Air from a robot vacuum's fan has to leave through slots in the round rear wall without blowing into the body. Origin: the body's middle at floor level; x left, y rearward, z up.

The fan's outlet is a tube, 21.2 x 23.2 mm outside, which ends at x -36 and blows toward -x. Its centre is at y 140, z 49. The rear wall's inner face has a radius of 160.4 mm at that height and draws in slightly upward. Its seven slots, each 30 x 1.8 mm, are centred at x -72 and span z 37.3 to 60.7.

One wall inside should take a sound-absorbing strip, 44 x 16 x 3 mm. A chassis post for a 2.9 mm screw stands at (-68, 123) with its top at z 36. Everything goes in from above; the rear wall is part of the upper shell, which comes down over the duct later. We build 50,000 a year.

The slots lie beside the air's path, so the duct opens sideways along the rear wall. I mould it in ABS with 2 mm walls, and one slide forms the whole passage.

The passage is 20 mm wide and 22 mm high and starts face to face with the fan's tube. Its end is cut to the curve of the rear wall with about 0.4 mm to spare, so the wall can be lowered over it. Where wall and curve meet at a sharp angle, the thin edge is cut away, but only between floor and roof. A cut through those too would leave a three-cornered hole of about 13 × 5 mm in each: together some 65 mm², a sixth of the slots' area, through which air would blow into the body. Only a slide that draws toward -x can form this cut, so the passage widens that way by 0.6° a side, from 20 × 22 mm at the fan; the walls thin to 1.1 mm at the far end, enough for a duct that carries no load. The slit that the 0.4 mm leaves round the duct's end would let air into the body as well: about 145 × 0.4 = 58 mm², nearly as much as two such holes. A strip of soft foam, 1 mm thick and 5 mm wide, closes it. It is a piece of its own, glued round the outside of the end and standing 1 mm proud, so that the wall presses it back as it comes down.

The long front wall stays flat for the foam strip. Beside the strip, 17 × 22 = 374 mm² remain, about as much as the slots' 7 × 30 × 1.8 = 378 mm², though the duct's floor and roof partly cover the outer two. An ear level with the duct's floor reaches forward to the post.

CAD program (CadQuery, mm):

```python
"""Exhaust duct."""

import math
import cadquery as cq

WALL = 2
DRAFT = 0.6
FAN_R = 34
EXHAUST_Y, EXHAUST_Z, EXHAUST, EXHAUST_EAR = 140, 49, (20, 22), (-68, 123)
DUCT_END_R = 159.8


def duct_core(y, z, port, x0, x1):
    """The passage, as big as port at x0 and widening toward x1, the way its slide draws."""
    length = x0 - x1
    grow = length * math.tan(math.radians(DRAFT))
    profile = cq.Sketch().rect(port[0] + 2 * grow, port[1] + 2 * grow).vertices().fillet(2 + grow)
    return cq.Workplane("YZ", origin=(x1, y, z)).placeSketch(profile).extrude(length, taper=DRAFT)


EXHAUST_X = (-FAN_R - 2, -100)

(wide, high), foot = EXHAUST, EXHAUST_Z - EXHAUST[1] / 2 - WALL

duct = (
    cq.Workplane("XY", origin=(sum(EXHAUST_X) / 2, EXHAUST_Y, foot))
    .rect(EXHAUST_X[0] - EXHAUST_X[1], wide + 2 * WALL)
    .extrude(high + 2 * WALL, taper=DRAFT)
)

# a foam strip, glued round this end, closes the slit to the rear wall
duct_end = (
    cq.Workplane("XZ")
    .polyline([(0, foot), (DUCT_END_R + 0.4, foot), (DUCT_END_R - 0.1, foot + 30), (0, foot + 30)])
    .close()
    .revolve(360, (0, 0), (0, 1))
)
duct = duct.intersect(duct_end)

ear_end = EXHAUST_Y - wide / 2 + 3
ear = (
    cq.Workplane("XY", origin=(EXHAUST_EAR[0], (EXHAUST_EAR[1] + ear_end) / 2, foot))
    .slot2D(ear_end - EXHAUST_EAR[1] + 8, 8, 90)
    .extrude(WALL)
)
duct = duct.union(ear)

duct = duct.cut(duct_core(EXHAUST_Y, EXHAUST_Z, EXHAUST, *EXHAUST_X))

screw_hole = cq.Workplane("XY", origin=(*EXHAUST_EAR, foot)).circle(3.2 / 2).extrude(WALL)
duct = duct.cut(screw_hole)

# no feather edge at the rear wall; floor and roof stay whole
relief = (
    cq.Workplane("YZ", origin=(EXHAUST_X[1], (EXHAUST_Y + 170) / 2, EXHAUST_Z))
    .rect(170 - EXHAUST_Y, high + 1)
    .extrude(-51 - EXHAUST_X[1], taper=DRAFT)
)
duct = duct.cut(relief)

result = duct
```
